Two of these sit under the lid of a wafer box and keep a flat stack from rattling, however many wafers it holds. Depths are from the flat foam face in the lid on which they are mounted.

- Top of the stack: 7.5 mm deep with nine wafers, 12.9 mm with one. Foam tolerances in the stack shift either figure by up to 2 mm.
- The pair must touch the stack in every case and together press with no more than 12 N.
- They are centred 54 mm either side of the box axis. The wafer is 150 mm across, with a flat 69.3 mm from its centre that may point anywhere. The pressure should stay inside that distance.
- The stack weighs 2.8 N and may hang on them if the box is turned over.
- Surface resistance 10^4 to 10^11 ohms; -20 to 60 °C.
- Changed at a bench when worn; no curing.
- Yearly need: 20,000.

The deepest case is one wafer with thin foam: 12.9 + 2 = 14.9 mm. A free height of 15 mm just reaches it, though any loss of height with age will open a gap there first. The shallowest case, 5.5 mm, squeezes the cushion by 9.5 mm, so the foam must be very soft.

I take open-cell conductive polyurethane of about 3 kPa at 40% squeeze. A face of 60 x 15 mm gives 900 x 0.003 = 2.7 N for each cushion at that point. For the tightest stack I estimate 9.4 N for the pair, still to be tested.

With the long side across the line to the axis, the farthest corner is √(61.5² + 30²) = 68.4 mm out, inside the flat of a centred wafer.

A plain block needs no die. It is cut to length on a band knife from self-adhesive strip.

CAD program (FreeCAD, mm):

```python
"""Cushion."""

import FreeCAD as App
import Part
from FreeCAD import Vector

CUSHION_L = 60
CUSHION_T = 15

cushion = Part.makeBox(
    CUSHION_L, CUSHION_T, CUSHION_T, Vector(-CUSHION_L / 2, -CUSHION_T / 2, 0)
)

result = cushion
Part.show(result)
```
